Right-hand corner of a folding quadcopter frame, turned over behind; 6,000 a year, in spray mist.

From the arm's upright pivot (8 mm screw):

- The arm's root is 44 mm tall over its bushes. It opens 40.5° forward of the cross axis, folds aft by 128.5°, and needs a stop 30 mm along the open arm, where its flange is 60 mm tall.
- A 28 mm tall latch lever turns on a 6 mm screw, 29 mm along the open arm, 42 mm away from the fold.
- The side beam (bore 12 x 42 mm) starts 49 mm aft, its near face 33 mm inboard, and falls 19.5° aft. M5 screws sit 14 and 32 mm in.
- The crossbeam (same bore) starts 53 mm inboard, centred 2 mm forward, its top turned 7.5° aft. M5 screws sit 10 and 44 mm in.
- Motor plugs, 21 x 10 mm, leave forward, 20 mm inboard.
- Turned over, it carries a leg on two M5 screws, 26 and 44 mm along the side beam's line.

The rotor lifts 260 N, 524 mm along the arm.

Two beams, a fork and two lever lugs meet here at odd angles, so I cast them as one piece in A380 and machine only what must fit.

The fork's gap is milled to 44.3 mm where the bushes run. Its plates are about 5 mm thick, with a rim and three ribs, and their edges are the arm's stop. A 16 x 26 mm window passes the motor plugs.

The crossbeam's spigot carries most: 260 N at 448 mm is 116 N m. I make it 54 mm long, as a channel with 7.5 mm flanges and a 3 mm web, which gives 43 MPa at the root and about 72 MPa at the first screw. Casting draft would thin its tip by 0.66 mm a side and spoil the glue line, so it is milled parallel. The side beam's spigot is drawn across its length and needs no milling. It is cored between the screw ribs, to keep the walls even.

The part in CadQuery (millimetres):

```python
"""Seat B. The origin is on the pivot, midway between the fork's plates; at the front right x points outboard, y aft and z down."""

import math
import cadquery as cq

DRAFT, CAST_DRAFT = 0.7, 1.5  # mouldings and seats that fit; free faces of die castings
FRAME_PITCH = 12  # the side beams rise toward the nose
BEAM_X, BEAM_H = 152, 50  # outer face, height
BEAM_W = 20
BEAM_WALL = 4
CROSS_Y = -2  # crossbeam's middle, from the pivot
CROSS_SPIGOT, CROSS_SCREWS, CROSS_SCREW_Y = 54, (10, 44), 1
CROSS_FLANGE, CROSS_WEB, CROSS_STOCK = 7.5, 3, 0.3  # the spigot's walls, and the least stock for milling it
CROSS_CORE = (6, 5, 15, (-3.5, 17.5))  # wide, high, deep, place
BLOCK_END, SPIGOT_END = 49, 86
SPIGOT_PLAY, SPIGOT_SIDE_PLAY = 0.1, 0.2  # lines of epoxy, which sets before the screws are torqued
SPIGOT_LEAD, CROSS_LEAD = 1.2, 0.8
BLOCK_TOP = 27
BLOCK_EDGE = [(-5.5, -BLOCK_TOP), (3, -BEAM_H / 2), (BLOCK_END, -BEAM_H / 2), (BLOCK_END, BLOCK_TOP), (7, BLOCK_TOP), (-16, 22)]  # along, up
BLOCK_SCREWS, SPIGOT_SCREWS, FRAME_SCREW_X = (26, 44), (63, 81), 9  # along; from the inner face
CAST_WALL, CAST_RIB, TAP_DEPTH = 4.5, 8, 10.5
PIVOT_X = 185
HINGE_CANT = 19.5  # against the beams, so that folded arms pass each other
ARM_SWEEP = 40.5
PIVOT_D, LEVER_BOLT_D, REAM_OVER = 8, 6, 0.03
FORK_GAP, FORK_FLOOR, FORK_TOP, FORK_PLAY = 22, 27.5, 30, 0.15  # half heights
FORK_TIP, FORK_RIM = 42, 3
LAND_FROM, LAND_Y, LAND_R, LAND_STOCK = -10, (-24, 40), 9.525, 0.5  # milled for the bushes
FORK_EDGE = [(31.5, -33), (31.5, -6), (28, 9), (19, 21)]  # u, v
FORK_RIBS = [(16, FORK_RIM, (19, 0)), (24, FORK_RIM, (-23, 0)), (FORK_RIM, 19, (0, -20.5))]  # along u, along v, middle
WALL_V, WALL_END = (-33, -28), 18
CABLE_WINDOW = (16, 26, -20)  # wide, high, x; an XT90 plug passes
LUG_R, LUG_Z = 8.5, (14.6, 20)  # the gap has room for the draft and the paint of seat and lever
STOP_U = 30
FLANGE_T = 6
FLANGE_V = (-31, 21)
LEVER_AT = (29, -42)
SKID_LEAN = 7.5


def tan(angle):
    return math.tan(math.radians(angle))


def spot(place, *point):
    """A point given in a placed frame."""
    return (place * cq.Location(point)).toTuple()[0]


def turned(axis, angle):
    return cq.Location((0, 0, 0), axis, angle)


def offset(place, distance):
    """A place moved along its own z axis."""
    return place * cq.Location((0, 0, distance))


XY = cq.Location()
XZ = cq.Location(cq.Plane.named("XZ"))
YZ = cq.Location(cq.Plane.named("YZ"))
FLIP = turned((1, 0, 0), 180)
SIDES = (1, -1)  # left, right
BEAM_IN = BEAM_X - BEAM_W
ARM = turned((0, 0, 1), -ARM_SWEEP)
ON_BEAM = turned((1, 0, 0), -HINGE_CANT)
UPRIGHT = turned((1, 0, 0), FRAME_PITCH - HINGE_CANT)
SEAT_IN, SEAT_OUT = BEAM_IN - PIVOT_X, BEAM_X - PIVOT_X
SEAT_SEAM = SEAT_OUT - BEAM_WALL - SPIGOT_SIDE_PLAY
SEAT_WEB = SEAT_SEAM + CAST_WALL
LEG_DROP = BLOCK_TOP - BEAM_H / 2  # the rear sockets sit on the seats' raised side
LEG_X = BEAM_IN + LEG_DROP * tan(SKID_LEAN)


def outline(points, radius=0):
    sketch = cq.Sketch().polygon([*points, points[0]])
    return sketch.vertices().fillet(radius) if radius else sketch


def oblong(length, width, radius=0, at=(0, 0)):
    x, y = at
    return outline([(x + i * length / 2, y + j * width / 2) for i, j in ((-1, -1), (1, -1), (1, 1), (-1, 1))], radius)


def mirrored(half):
    """A whole outline from its half above the first axis."""
    return [*half, *((a, -b) for a, b in reversed(half))]


def drafted(sketch, place, depth, draft=DRAFT):
    """A sketch on a plane, drawn out by depth to either side of it, and narrowing by the draft."""
    solid = cq.Workplane("XY").placeSketch(sketch).extrude(abs(depth), taper=draft)
    if depth < 0:
        solid = solid.mirror("XY")
    return cq.Workplane(obj=solid.val().moved(place))


def both_ways(sketch, place, depth, draft=DRAFT):
    """The same, to both sides of a parting plane."""
    return drafted(sketch, place, depth, draft).union(drafted(sketch, place, -depth, draft))


def tap(place, size, depth):
    """A blind tapped hole: the thread at its major diameter, and the drill's run beyond it, with its 118 degree point."""
    pitch = PITCH[size]
    drill, run = (size - pitch) / 2, depth + 2 * pitch
    profile = [(0, -run - drill / tan(59)), (drill, -run), (drill, -depth), (size / 2, -depth), (size / 2, 2), (0, 2)]
    hole = cq.Workplane("XZ").polyline(profile).close().revolve(360, (0, 0), (0, 1))
    return cq.Workplane(obj=hole.val().moved(place))


def through(place, diameter, length):
    """A hole along the z axis of a place, half its length to each side."""
    hole = cq.Workplane("XY").circle(diameter / 2).extrude(length / 2, both=True)
    return cq.Workplane(obj=hole.val().moved(place))


PITCH = {4: 0.7, 5: 0.8, 6: 1}


def on_arm(u, v):
    return tuple(spot(ARM, u, v, 0))[:2]


def on_beam(along, up):
    return tuple(spot(ON_BEAM, 0, along, up))[1:]


def flange_plan(room=0):
    """The arm root's flange, seen along the pivot; its back is the stop of the open arm."""
    (low, high), front = FLANGE_V, STOP_U + FLANGE_T
    return both_ways(outline([(STOP_U, low - 4.4 * room), (front, low - 4.4 * room), (front, high), (STOP_U, high)]), ARM, FORK_TOP + room)


def lug_gap(reach=90):
    """The room between the lever's lugs, which opens toward the front."""
    bolt = on_arm(*LEVER_AT)[1]
    return drafted(oblong(2 * reach, 2 * (LUG_Z[0] + (reach + bolt) * tan(DRAFT))), offset(XZ, reach), -reach)


SPIGOT_W, SPIGOT_H = BEAM_W - 2 * (BEAM_WALL + SPIGOT_SIDE_PLAY), BEAM_H - 2 * (BEAM_WALL + SPIGOT_PLAY)
BEAM_SEAM = ON_BEAM * offset(YZ, SEAT_SEAM)
CROSS_SEAM = UPRIGHT * offset(YZ, SEAT_IN)
SPIGOT_TAPPED = [offset(ON_BEAM * cq.Location((SEAT_IN + FRAME_SCREW_X, along, 0)) * turn, SPIGOT_H / 2) for turn in (XY, FLIP) for along in SPIGOT_SCREWS]
BLOCK_TAPPED = [ON_BEAM * cq.Location((LEG_X - PIVOT_X + FRAME_SCREW_X, along, BLOCK_TOP)) for along in BLOCK_SCREWS]
CROSS_SPIGOT_TAPPED = [offset(UPRIGHT * cq.Location((SEAT_IN - x, CROSS_Y + CROSS_SCREW_Y, 0)) * turn, SPIGOT_H / 2) for turn in (XY, FLIP) for x in CROSS_SCREWS]


def beam_spigot():
    """Its tip has a lead-in on the three sides that the core forms."""
    section = oblong(SPIGOT_END - BLOCK_END + 4, SPIGOT_H, 0, ((SPIGOT_END + BLOCK_END - 4) / 2, 0))
    return drafted(section, BEAM_SEAM, -SPIGOT_W).faces(">Y").edges("not >X").chamfer(SPIGOT_LEAD)


def cross_spigot_stock():
    """What the mill takes off the crossbeam's spigot, to leave it parallel and with a lead-in."""
    section = oblong(SPIGOT_W, SPIGOT_H, 1, (CROSS_Y, 0))
    spigot = drafted(section, CROSS_SEAM, -CROSS_SPIGOT, 0).faces("<X").edges().chamfer(CROSS_LEAD)
    return drafted(oblong(BEAM_W, BEAM_H, 0, (CROSS_Y, 0)), CROSS_SEAM, -CROSS_SPIGOT - 1, 0).cut(spigot)


def cross_cores():
    """Two pins from the fork's side, which take the mass out of the block behind the spigot's flanges."""
    wide, high, deep, (y, z) = CROSS_CORE
    return [drafted(oblong(wide, high, 1.5, (y, side * z)), offset(CROSS_SEAM, SEAT_WEB - SEAT_IN + 0.5), -deep, CAST_DRAFT) for side in SIDES]


def seat_casting():
    """The corner of the frame: a fork for the arm, lugs for the lever, and a spigot for each beam."""
    front = on_arm(-5, WALL_V[0])
    plate = [(SEAT_SEAM + 1, front[1] + 4), front, *(on_arm(*corner) for corner in FORK_EDGE), (SEAT_WEB, FORK_TIP - 1), (SEAT_SEAM + 1, FORK_TIP - 1)]
    # fork, with a rim and three ribs on each plate
    seat = both_ways(outline(plate, 1.5), XY, FORK_TOP)
    tray = [(SEAT_WEB + FORK_RIM, front[1] + 8), *(on_arm(u - FORK_RIM, v * 0.88) for u, v in FORK_EDGE), (SEAT_WEB + FORK_RIM, FORK_TIP - 7)]
    for side in SIDES:
        seat = seat.cut(drafted(outline(tray, 2), offset(XY, side * FORK_TOP), side * (FORK_FLOOR - FORK_TOP), 5))
        for long, wide, middle in FORK_RIBS:
            seat = seat.union(drafted(oblong(long, wide, 0, middle), offset(ARM, side * FORK_FLOOR), side * (FORK_TOP - FORK_FLOOR - 0.5), 5))
    # the gap opens outward, with stock for the lands under the bushes
    gap = mirrored([(x, FORK_GAP + FORK_PLAY - LAND_STOCK + (x - LAND_FROM) * tan(DRAFT)) for x in (SEAT_WEB, 50)])
    inside = [on_arm(-60, WALL_V[1]), on_arm(60, WALL_V[1]), on_arm(60, 80), on_arm(-60, 80)]
    seat = seat.cut(both_ways(outline(gap), XZ, 80, 0).intersect(both_ways(outline(inside), XY, 40, 0)))
    seat = seat.cut(flange_plan(0.5))  # the stop faces
    # lugs for the lever, and room for it between them
    lug = outline([(-2, WALL_V[0] + 2), (LEVER_AT[0] - 5, LEVER_AT[1] - 6), (LEVER_AT[0], WALL_V[0] + 2)]).push([LEVER_AT]).circle(LUG_R).clean()
    seat = seat.union(both_ways(lug, ARM, LUG_Z[1]).cut(lug_gap()))
    seat = seat.cut(lug_gap().intersect(both_ways(oblong(30, 30, 0, (WALL_END + 15, WALL_V[1] - 14)), ARM, FORK_TOP, 0)))
    wide, high, x = CABLE_WINDOW
    seat = seat.cut(drafted(oblong(wide, high, 4, (x, 0)), offset(XZ, 45), -35, CAST_DRAFT))
    # web, corner block and the side beam's spigot, cored between the screw ribs
    web = [(front[1] + 5.5, -FORK_GAP - 1), *(on_beam(*corner) for corner in BLOCK_EDGE[1:4]), (FORK_TIP - 1, FORK_FLOOR), *(on_beam(*corner) for corner in BLOCK_EDGE[4:]), (front[1] + 5.5, FORK_GAP)]
    seat = seat.union(drafted(outline(web), offset(YZ, SEAT_SEAM), CAST_WALL, CAST_DRAFT).intersect(both_ways(oblong(40, 200, 0, (SEAT_WEB - 20.6, 0)), XY, 50)))
    seat = seat.union(drafted(outline(BLOCK_EDGE, 1), BEAM_SEAM, SEAT_IN - SEAT_SEAM))
    seat = seat.union(beam_spigot())
    ribs = [*BLOCK_SCREWS, *SPIGOT_SCREWS]
    for start, end in zip(ribs, ribs[1:]):
        in_block = end < BLOCK_END
        low, high = (-BEAM_H / 2, BLOCK_TOP) if in_block else (-SPIGOT_H / 2, SPIGOT_H / 2)
        core = oblong(end - start - CAST_RIB, high - low - 2 * CAST_WALL, 2, ((start + end) / 2, (low + high) / 2))
        seat = seat.cut(drafted(core, offset(BEAM_SEAM, SEAT_IN - SEAT_SEAM), SEAT_SEAM - SEAT_IN - (0 if in_block else CAST_WALL - 1), CAST_DRAFT))
    # the crossbeam's spigot is a channel, whose hollow runs on through the block
    stock = CROSS_STOCK + CROSS_SPIGOT * tan(DRAFT)
    seat = seat.union(drafted(oblong(SPIGOT_W + 2 * stock, SPIGOT_H + 2 * stock, 1 + stock, (CROSS_Y, 0)), CROSS_SEAM, -CROSS_SPIGOT))
    back, lip, half = CROSS_Y - SPIGOT_W / 2 + CROSS_WEB, CROSS_Y + SPIGOT_W / 2, SPIGOT_H / 2 - CROSS_FLANGE
    reach, room = BLOCK_SCREWS[0] - CAST_RIB / 2 + 1, SPIGOT_H / 2 - CAST_WALL
    hollow = [(back, -half), (lip + 0.5, -half), (lip + 1.5, -room - 4), (reach - 4.5, -room - 6.5), (reach + 4, room - 0.5), (lip + 1.5, room + 3), (lip + 0.5, half), (back, half)]
    seat = seat.cut(drafted(outline(hollow, 1), offset(CROSS_SEAM, -CROSS_SPIGOT), CROSS_SPIGOT + SEAT_SEAM - SEAT_IN))
    for core in cross_cores():
        seat = seat.cut(core)
    return seat


def make_seat_a():
    """Front left, and upside down rear left."""
    seat = seat_casting()
    seat = seat.cut(drafted(oblong(LAND_Y[1] - LAND_Y[0], 2 * (FORK_GAP + FORK_PLAY), LAND_R, (sum(LAND_Y) / 2, 0)), offset(YZ, LAND_FROM), 50, 0))
    seat = seat.cut(cross_spigot_stock())
    seat = seat.cut(through(XY, PIVOT_D + REAM_OVER, 70))
    seat = seat.cut(through(ARM * cq.Location((*LEVER_AT, 0)), LEVER_BOLT_D + REAM_OVER, 50))
    for hole in (*SPIGOT_TAPPED, *BLOCK_TAPPED):
        seat = seat.cut(tap(hole, 5, TAP_DEPTH))
    for hole in CROSS_SPIGOT_TAPPED:
        seat = seat.cut(through(hole, 5, 3 * CROSS_FLANGE))
    return seat


result = make_seat_a().mirror("XY")
```
